Steadies a tall hydraulic lift cylinder in a truck's mast, well above its foot. Everything is measured from the cylinder's upright axis.

- The barrel is 100 in diameter and 1,490 long, and is bolted down at its foot, 1,238 below this part. It is lowered in from above after the frame is welded.
- Fixing: the flat face of a steel cross tie, 68 behind the axis and 150 high.
- The cylinder pushes with up to 88 kN. Allow 2% of that, 1.8 kN, as side force.
- In front, a moving cross member passes up and down; its recess has a radius of 72 round the axis.
- Two lift chains run 84 in front of the axis.
- Indoors; 20 a year.

As the barrel comes in from above, the steady is a closed ring that it drops through, with no clamp to bolt up. The hole is 101 mm, so the barrel has 0.5 mm all round: free to go in, but held before it can lean. Welding can shift the ring by more than that, so it is welded on last, round a straight dummy barrel of 100 mm that is bolted to the foot's seat and shimmed central in the hole. The dummy is drawn out upward once the weld is cold.

The passing cross member limits the outside. A radius of 64 leaves it 8 mm and still gives the ring a wall of 13.5 mm, ample for 1.8 kN. The chains clear it too.

Behind the axis the ring runs out into a straight block, 128 wide, whose flat end meets the tie for welding. The whole shape is one outline, so it is laser cut from 12.7 mm S355 plate and needs no bending or machining.

The part in FreeCAD (millimetres):

```python
"""Ram steady."""

import FreeCAD as App
import Part
from FreeCAD import Vector

T13 = 12.7
RAIL_BACK = -1700
FREE_X = -1768

x1 = RAIL_BACK - FREE_X
outline = Part.Wire([
    Part.Arc(Vector(0, 64, 0), Vector(-64, 0, 0), Vector(0, -64, 0)).toShape(),
    Part.LineSegment(Vector(0, -64, 0), Vector(x1, -64, 0)).toShape(),
    Part.LineSegment(Vector(x1, -64, 0), Vector(x1, 64, 0)).toShape(),
    Part.LineSegment(Vector(x1, 64, 0), Vector(0, 64, 0)).toShape(),
])
p = Part.Face(outline).extrude(Vector(0, 0, T13))
p = p.cut(Part.makeCylinder(101 / 2, T13 + 2, Vector(0, 0, -1)))

result = p
Part.show(result)
```
